- Connects the rotor of a variable capacitor to the earthed floor of its case at 13.56 MHz. Take 16 A as the highest current.
- Datum: the capacitor's shaft axis; y is up, and z runs back from the contact spring's rear face.
- Contact spring: 14 mm wide, with 3.4 mm holes at y = -20 and -30. The strap lies on its rear face and shares its two screws.
- The spring's free tongue comes down to y = -4 and must be able to move.
- Case floor at y = -49.5, with a 3.4 mm hole at z = 12.
- The screen of a thin coaxial cable will be soldered on near the floor.
- Still, warm air.
- 200 a year.

At 13.56 MHz the current runs in the outer 0.02 mm of the metal, so surface counts and thickness doesn't. A flat strap 14 mm wide, as wide as the spring, has a skin of about 0.5 mm². Over the 41 mm from spring to floor that is some 1.3 milliohms, and 16 A make only 0.3 W. A round wire of the same section would have less surface and more inductance.

The strap is 1 mm copper, cut and bent once to an L, the shortest way from spring to floor. It is stiff enough to keep its shape and takes solder well. Silver plating keeps the surface conducting as it ages.

The upright leg ends at y = -13, 9 mm below the moving tongue. It has two 3.4 mm holes for the spring's screws. The foot is 18 mm long, with a hole at 12 mm, so its bend stays clear of the nut and there is an edge left for the cable's screen.

The model, in CadQuery:

```python
"""Ground strap. From the capacitor's contact spring, here called the leaf, to the floor of the case."""

import cadquery as cq

CLEAR = {2.5: 2.9, 3: 3.4, 4: 4.5, 5: 5.5, 6: 6.6}  # ISO 273
PLATE = 1.5  # sheet of the case
MATCH_Z = 5
CASE_H = 92
CASE_FLOOR = PLATE - CASE_H / 2
SHAFT_HEIGHT = MATCH_Z - CASE_FLOOR
LEAF_W = 14
LEAF_SCREWS = (-20, -30)
STRAP_T, OUTPUT_DROP, GROUND_FOOT = 1, 11, 12

# Sheet with a square bend, its inner radius equal to its thickness
strap = (
    cq.Workplane("YZ")
    .moveTo(-SHAFT_HEIGHT, GROUND_FOOT + 6)
    .lineTo(-SHAFT_HEIGHT, 2 * STRAP_T)
    .tangentArcPoint((2 * STRAP_T, -2 * STRAP_T))
    .lineTo(-OUTPUT_DROP - 2 * STRAP_T, 0)
    .lineTo(-OUTPUT_DROP - 2 * STRAP_T, STRAP_T)
    .lineTo(-SHAFT_HEIGHT + 2 * STRAP_T, STRAP_T)
    .tangentArcPoint((-STRAP_T, STRAP_T))
    .lineTo(-SHAFT_HEIGHT + STRAP_T, GROUND_FOOT + 6)
    .close()
    .extrude(LEAF_W / 2, both=True)
)

leaf_holes = (
    cq.Workplane("XY")
    .pushPoints([(0, y) for y in LEAF_SCREWS])
    .circle(CLEAR[3] / 2)
    .extrude(STRAP_T)
)
foot_hole = (
    cq.Workplane("XZ", origin=(0, -SHAFT_HEIGHT, GROUND_FOOT))
    .circle(CLEAR[3] / 2)
    .extrude(-STRAP_T)
)

result = strap.cut(leaf_holes).cut(foot_hole)
```
